Two halves, parted on the upright centre plane, form a fixed hollow camera mast. This one is the right half. Datum: pan axis, on the deck; 20 a year.

- The deck's socket is 25.4 x 42.4 mm and 18 mm deep, its middle 2 mm behind the axis. A tab 8 mm wide and 3 mm thick juts in at its bottom, 6 mm ahead of the axis, with a screw 7.5 mm out.
- A flange 5 mm high lies on the deck round the mast, its opening as wide and as long as the socket's.
- The micro servo's case is 22.8 x 12.2 mm, its middle 5.3 mm behind the axis. Its ears, 32.3 mm overall, rest 46.7 mm up. The left half presses it rightward.
- The turning foot sits 60 mm up. Its journal is 28.8 mm wide; below lies a rim of 31.2 mm, from 57.2 to 58.4 mm up.
- Leads enter from the right at the bottom, 7 mm behind the axis, and coil under the foot.
- A camera above takes 3 N pushes.

The foot's rim is wider than its journal, so the head has to close round it from both sides. A lip of 29.2 mm bore runs on the journal with 0.2 mm of play a side and holds the rim down. A 34 mm land carries the foot.

My half is the servo's hard seat, 6.1 mm from the centre plane; the ears lie in slots. Beside the case a riser leads the wires up into a room 31.6 mm wide for their coil. They enter by a door 12 x 9 mm at the bottom.

The stem has 2.2 mm walls and tapers above the flange to a 35 mm head with a tail over the servo's rear ear. A notch stands on the tab, with a pilot hole for the screw from below.

Two dowels align the halves and three 2 mm screws close them; their heads sink into this half. It is PETG, printed on the split face, so the layers run along the mast and a push doesn't peel them apart.

The part in CadQuery (millimetres):

```python
"""Right mast half, right as seen from the front: x points right, y to the rear and z up from the deck, with the pan axis at x = y = 0."""

import math
import cadquery as cq

UP = (True, True, False)
FIT = 0.2  # play a side between printed pieces
TAP_PILOT = 2.0
SMALL_CLEAR = 2.3
SMALL_HEAD_ROOM = 4.2
BOSS_D = 6
DOWEL_HOLE = 2.2
DOWEL_DEPTH = 3.2
MAST_L, MAST_WALL = 78, 2.2
MAST_BASE, MAST_TOP = (25, 42, 2), (24, 38, 4)  # width, depth, middle behind the pan axis
MAST_END = 16  # depth of its elliptical front and back
HEAD_D, HEAD_H, HEAD_TAIL_W = 35, 15, 16
FOOT_Z, PAN_GAP = 60, 0.6
JOURNAL_D = 28.8
BEARING_L = 1.4
LAND_D = 34
KEEPER_D = 31.2
HEAD_TOP = FOOT_Z - PAN_GAP
MAST_FOOT = FOOT_Z - MAST_L
HOLD_X, HOLD_Y, TAB_X, TAB_W, TAB_T = 7.5, -6, 4, 8, 3  # two screws draw the mast down on tabs of the shell
CABLE_DOOR, CABLE_DOOR_Y = (12, 9), 7  # on the right, where the leads come in
RISER, RISER_Y = (9.4, 9), 2.5  # the loom's way up beside the pan servo
MAST_SCREWS, MAST_SCREW_SEAT = [(-14.2, 50.3), (19.6, 55.8), (-14, -11)], 2.4
MAST_DOWELS = [(19.5, 20), (-14, 20)]
SEAM = 0.4
FLANGE_H = 5
SERVO_L = 22.8
SERVO_W = 12.2
SERVO_EARS = 32.3
SERVO_EAR_T = 2.5
SERVO_UP, SERVO_DOWN, SERVO_OFFSET = 6.8, 15.9, 5.3  # from under the ears; shaft from the case's middle
SERVO_COLLAR_H = 4
SPLINE_H = 3
HORN_T = 1.5
HORN_WEB = 1.2
SERVO_TAPE = (20, 1, 8)
TAPE_SQUEEZE = 0.3
SPLINE_TOP = SERVO_UP + SERVO_COLLAR_H + SPLINE_H
HORN_TOP = SPLINE_TOP + HORN_WEB
PAN_HORN_Z = HORN_T + FIT
PAN_SERVO_Z = FOOT_Z + PAN_HORN_Z - HORN_TOP
COIL_FLOOR = PAN_SERVO_Z + SERVO_UP


def turned(profile):
    """A solid of revolution about z from (radius, z) corners."""
    return cq.Workplane("XZ").polyline(profile).close().revolve(360, (0, 0), (0, 1))


def bores(plane, places, d, depth, lead):
    """What holes take away above a workplane, with their lead-in."""
    bore = turned([(0, 0), (d / 2 + lead, 0), (d / 2, lead), (d / 2, depth), (0, depth)]).val()
    return plane.pushPoints(places).eachpoint(lambda loc: bore.moved(loc), useLocalCoordinates=True)


def mast_section(z, width, depth, middle, grow=0.0):
    """Straight sides between an elliptical front and back."""
    half, straight = width / 2 + grow, depth / 2 - MAST_END
    return (
        cq.Workplane("XY", origin=(0, 0, z))
        .moveTo(half, middle - straight)
        .lineTo(half, middle + straight)
        .ellipseArc(half, MAST_END + grow, 0, 180)
        .lineTo(-half, middle - straight)
        .ellipseArc(half, MAST_END + grow, 180, 360)
        .close()
    )


def mast_stem(grow=0.0):
    """Straight in shell and flange, tapering above them."""
    lower = mast_section(FLANGE_H, *MAST_BASE, grow).val()
    upper = mast_section(HEAD_TOP - HEAD_H, *MAST_TOP, grow).val()
    return (
        mast_section(MAST_FOOT, *MAST_BASE, grow)
        .extrude(FLANGE_H - MAST_FOOT)
        .union(cq.Workplane(obj=cq.Solid.makeLoft([lower, upper])))
    )


def mast_head():
    """Round, with a tail that covers the pan servo's rear ear."""
    r, tail, small = HEAD_D / 2, MAST_TOP[1] / 2 + MAST_TOP[2], 3
    corner = (HEAD_TAIL_W / 2 - small, tail - small)
    turn = math.atan2(corner[1], corner[0]) - math.acos((r - small) / math.hypot(*corner))
    out = (math.cos(turn), math.sin(turn))
    return (
        cq.Workplane("XY", origin=(0, 0, HEAD_TOP - HEAD_H))
        .moveTo(0, -r)
        .threePointArc((r, 0), (out[0] * r, out[1] * r))
        .lineTo(corner[0] + out[0] * small, corner[1] + out[1] * small)
        .tangentArcPoint((corner[0], tail), relative=False)
        .lineTo(0, tail)
        .close()
        .extrude(HEAD_H)
        .mirror("YZ", union=True)
    )


def servo_pocket(plane, taped):
    """The room for an SG90's case and ears, in its own frame: hard against one side, with the squeezed tape on the other."""
    tape = SERVO_TAPE[1] - TAPE_SQUEEZE
    case = (
        cq.Workplane(plane)
        .workplane(offset=-FIT - SERVO_DOWN)
        .center(-SERVO_OFFSET, taped * tape / 2)
        .box(SERVO_L + 2.5 * FIT, SERVO_W + tape, SERVO_DOWN + SERVO_UP + 2 * FIT, centered=UP)
    )
    ears = (
        cq.Workplane(plane)
        .workplane(offset=-FIT)
        .center(-SERVO_OFFSET, taped * tape / 2)
        .box(SERVO_EARS + 2 * FIT, SERVO_W + tape, SERVO_EAR_T + 2 * FIT, centered=UP)
    )
    return case.union(ears)


PAN_SERVO, PAN_TAPED = cq.Plane((0, 0, PAN_SERVO_Z), (0, -1, 0), (0, 0, 1)), -1


def mast_tube():
    """The hollow stem with its bosses, notches and cable door."""
    holds = [(side * HOLD_X, HOLD_Y) for side in (-1, 1)]
    bosses = (
        cq.Workplane("YZ")
        .pushPoints([MAST_SCREWS[-1], *MAST_DOWELS])
        .circle(BOSS_D / 2 + 0.4)
        .extrude(MAST_BASE[0] / 2, both=True)
    )
    posts = (
        cq.Workplane("XY", origin=(0, 0, MAST_FOOT))
        .pushPoints(holds)
        .circle(BOSS_D / 2 + FIT)
        .extrude(TAB_T + 7)
    )
    room = mast_stem(-MAST_WALL).cut(bosses).cut(posts)
    tube = mast_stem().cut(room)

    # notches stand on the shell's tabs
    notches = (
        cq.Workplane("XY", origin=(0, 0, MAST_FOOT))
        .pushPoints([(side * (TAB_X - FIT + MAST_BASE[0] / 2), HOLD_Y) for side in (-1, 1)])
        .box(MAST_BASE[0], TAB_W + 2 * FIT, TAB_T, centered=UP)
    )
    pilots = bores(cq.Workplane("XY", origin=(0, 0, MAST_FOOT + TAB_T)), holds, TAP_PILOT, 5.8, 0.3)
    door = cq.Workplane("XY", origin=(MAST_BASE[0] / 2, CABLE_DOOR_Y, MAST_FOOT)).box(
        MAST_END, *CABLE_DOOR, centered=UP
    )

    # the seam stands open a little
    edge = [
        (section[2] - section[1] / 2, z)
        for section, z in ((MAST_BASE, FLANGE_H), (MAST_TOP, HEAD_TOP - HEAD_H))
    ]
    seam = (
        cq.Workplane("YZ")
        .polyline([(y + SEAM, z) for y, z in edge] + [(y - 1, z) for y, z in edge[::-1]])
        .close()
        .extrude(SEAM, both=True)
    )
    return tube.cut(notches).cut(pilots).cut(door).cut(seam)


def mast():
    """Both halves as one, about the pan axis; z = 0 is the deck."""
    neck = HEAD_TOP - HEAD_H
    land = cq.Workplane("XY", origin=(0, 0, HEAD_TOP)).circle(LAND_D / 2).extrude(PAN_GAP)

    # the bearing, and room for the foot's keeper and the loom's coil
    journal, keeper = JOURNAL_D / 2 + FIT, KEEPER_D / 2 + FIT
    bearing = turned([
        (0, COIL_FLOOR),
        (keeper, COIL_FLOOR),
        (keeper, FOOT_Z - BEARING_L),
        (journal, FOOT_Z - BEARING_L),
        (journal, FOOT_Z - 0.3),
        (journal + 0.3, FOOT_Z),
        (0, FOOT_Z),
    ])
    riser = (
        cq.Workplane("XY", origin=(RISER[0] / 2, RISER_Y, neck))
        .rect(*RISER)
        .extrude(COIL_FLOOR - neck)
        .edges("|Z")
        .fillet(1)
    )
    return (
        mast_head()
        .union(land)
        .cut(bearing)
        .cut(riser)
        .union(mast_tube())
        .cut(servo_pocket(PAN_SERVO, PAN_TAPED))
    )


right = cq.Workplane("XY").box(MAST_L, 2 * MAST_L, 4 * MAST_L, centered=(False, True, True))
head_rooms = (
    cq.Workplane("YZ", origin=(MAST_SCREW_SEAT, 0, 0))
    .pushPoints(MAST_SCREWS)
    .circle(SMALL_HEAD_ROOM / 2)
    .extrude(HEAD_D)
)
clearances = cq.Workplane("YZ").pushPoints(MAST_SCREWS).circle(SMALL_CLEAR / 2).extrude(MAST_SCREW_SEAT)
dowels = bores(cq.Workplane("YZ"), MAST_DOWELS, DOWEL_HOLE, DOWEL_DEPTH, 0.3)

result = mast().intersect(right).cut(head_rooms).cut(clearances).cut(dowels)
```
